Wanted: the rear end of a tubular drive shaft in a robot's forearm. It takes a belt pulley, runs in a bearing, and lets another shaft turn inside it.

All distances run rearward from the tube's rear end.
- Tube: steel, 31.75 mm outside, 2.1 mm wall.
- Bearing: 40 x 62 x 12 mm, from 22 to 34 mm.
- Pulley: steel, plain 75 H6 bore, 94 mm over its teeth and 100 mm over its flanges, 24 mm wide, from 36 to 60 mm. It comes on from the front.
- Shaft inside: 19 mm across, growing to 30 mm from 10 mm on, and to 40 mm behind 64 mm.
- Shaft outside: its bore is 46 mm up to 18 mm.

The peak torque is 28 N m, reversing, at up to 2,400 rpm. The pulley must not work loose or run out. 1,500 a year.

Every surface here is round and on one axis, so the hub is turned from S355 bar, which also welds to the tube.

In front, a 31.9 mm socket goes 10 mm over the tube, and the weld runs round its mouth. The 37 mm neck clears the outer shaft by 4.5 mm and keeps the bearing's seat 32 mm from the weld. That seat is 40.015 mm, a light press, and ends at a 45 mm shoulder.

The pulley is shrunk on a 75.03 mm seat, against an 80 mm flange at the rear. At nominal size the fit gives about 14 MPa, which carries π/2 × 75² × 24 × 14 × 0.12 = 356,000 N mm, or 356 N m, against the 28 needed. But an H6 bore may be 0.019 mm larger, and bedding in takes about 0.005 mm off the fit. The seat must therefore be finished to between 75.03 and 75.043 mm: at least 0.006 mm is then left, which gives 2.8 MPa and still carries 71 N m. So it needs no key, which would unbalance the rim.

Inside, 28 mm clears the thin shaft, and 33 mm from 6 mm on clears its 30 mm part. The hub ends at 62 mm, 2 mm before the 40 mm collar.

CAD program (OpenSCAD, mm):

```openscad
// Rear hub of the tubular drive shaft. z runs rearward, and the tube's rear end is at z = 1150.

$fn = 192;

SHRUNK = 0.03;  // pulleys that go on hot
TIGHT = 0.015;  // seats of bearings
LEAD_IN = 0.5;

A5_TUBE_D = 31.75;
A5_TUBE_END = 1150;
SOCKET_L = 10;
SOCKET_PLAY = 0.15;

RIM_BORE = 75;

// Steps are [diameter, z0, z1].
outside = [
    [37, 1140, 1172],
    [40 + TIGHT, 1172, 1184],
    [45, 1184, 1186],
    [RIM_BORE + SHRUNK, 1186, 1210],
    [80, 1210, 1212]
];
inside = [
    [A5_TUBE_D + SOCKET_PLAY, A5_TUBE_END - SOCKET_L, A5_TUBE_END],
    [28, 1150, 1156],
    [33, 1156, 1212]
];

function reversed(line) = [for (i = [len(line) - 1 : -1 : 0]) line[i]];

// The [r, z] line of a row of steps with its free corners chamfered; way is 1 outside and -1 inside.
function contour(steps, chamfer, way) = [
    for (k = [0 : len(steps) - 1])
        let (
            d = steps[k][0], z0 = steps[k][1], z1 = steps[k][2],
            r = d / 2,
            before = k == 0 || way * (d - steps[k - 1][0]) / 2 > chamfer,
            after = k == len(steps) - 1 || way * (d - steps[k + 1][0]) / 2 > chamfer
        )
        each concat(
            before ? [[r - way * chamfer, z0], [r, z0 + chamfer]] : [[r, z0]],
            after ? [[r, z1 - chamfer], [r - way * chamfer, z1]] : [[r, z1]]
        )
];

module turned(outside, inside, chamfer = LEAD_IN) {
    rotate_extrude()
        polygon(concat(contour(outside, chamfer, 1), reversed(contour(inside, chamfer, -1))));
}

turned(outside, inside);
```
